Belt drives on both sides of a robot's forearm lie under screwed covers. Each cover needs a seal against coolant and oil mist, to IP54.

Distances run along the forearm from the wrist axis, positive toward the elbow; heights are from the centreline.
- Both joint faces are flat and machined, 0.5 apart when tight.
- Face outline: straight end at 472, half height just under 58, drawing in to about 56 over the last 90 before the straight end, rounded about the point −3 at the wrist end.
- M4 screws at 463, 358, 253, 148 and 43, each at ±51, and one at −56 on the centreline.
- Keep open: a round recess of 103 about the wrist axis; a motor bay 92 high from 158 to 438; the cover's hollow, 89 high, which starts at 454.
- Fitters renew it when they change a belt.
- 800 a year, two per robot.

Two flat machined faces suit a plain flat gasket. Nitrile rubber stands oil and coolant. A 0.6 mm sheet is squeezed by 17% when the screws have closed the gap to 0.5 mm. Only the rubber holds the faces apart, so the screws are tightened evenly, to a torque that must be found by measuring the gap on the first cover. An M4 screw bears about 3 N m, and that will hardly close the gap: eleven screws at 4 kN press the band's 12 900 mm² with only 3.4 MPa, and solid rubber so thin and wide yields just a few percent at that. If the gap stays wider, the sheet must be 0.5 mm thick.

The outline is cut from sheet by laser, which needs no die at 800 a year. It is the same above and below the centreline, so one piece fits both sides of the forearm when turned over.

The outer edge has a half height of 57, just inside the faces except near the straight end, where they draw in to about 56. Rubber keeps its volume, so the squeeze also spreads the band by about 1 mm on each side. A thin edge of rubber, under 2 mm wide, therefore shows; the seal does not suffer. The inner edge is at 46, flush with the motor bay, and opens to a 103 circle round the wrist recess. That makes a band 11 mm wide along the bay, with the screws near its middle in 4.5 mm holes. Beside the recess it narrows to 5.5 mm. A full squeeze of 17% would push up to 2 mm of rubber into the openings, which must stay clear; the 0.5 mm sheet, which hardly spreads, cures that too.

The narrowest place is the single screw at the tip, where only 1.75 mm of rubber remains outside the hole. It must be laid in with care there.

The model, in CadQuery:

```python
"""Side gasket.

x runs from the elbow axis toward the wrist, whose axis is at x = 903: a distance d in the brief lies at x = 903 - d.
y is the height from the centreline.
"""

import cadquery as cq

FORE_L = 903  # elbow axis to the wrist axis, along the forearm
FORE_H = 62
COVER_X = 431
GASKET_SHEET = 0.6
TIP_X = FORE_L + 3  # centre of the forearm's round wrist end
CLEAR = {3: 3.4, 4: 4.5, 5: 5.5, 6: 6.6, 8: 9, 10: 11, 12: 13.5}


def stadium(plane, x0, x1, half, thickness):
    """Round at the wrist, about x1; square with small corners at x0."""
    return (
        cq.Workplane(plane)
        .moveTo(x0, -half)
        .lineTo(x1, -half)
        .threePointArc((x1 + half, 0), (x1, half))
        .lineTo(x0, half)
        .close()
        .extrude(thickness)
        .edges("|Z and <X")
        .fillet(12)
    )


CHEEK_RECESS = 103
COVER_PITCH = 105
COVER_HOLES = [(440 + COVER_PITCH * k, z) for k in range(5) for z in (-51, 51)] + [(FORE_L + 56, 0)]


def make_side_gasket():
    opening = stadium("XY", COVER_X + 18, FORE_L - 3, 46, GASKET_SHEET)
    recess = cq.Workplane("XY").moveTo(FORE_L, 0).circle(CHEEK_RECESS / 2).extrude(GASKET_SHEET)
    holes = cq.Workplane("XY").pushPoints(COVER_HOLES).circle(CLEAR[4] / 2).extrude(GASKET_SHEET)
    return (
        stadium("XY", COVER_X + 1, TIP_X, FORE_H - 5, GASKET_SHEET)
        .cut(opening)
        .cut(recess)
        .cut(holes)
    )


result = make_side_gasket()
```
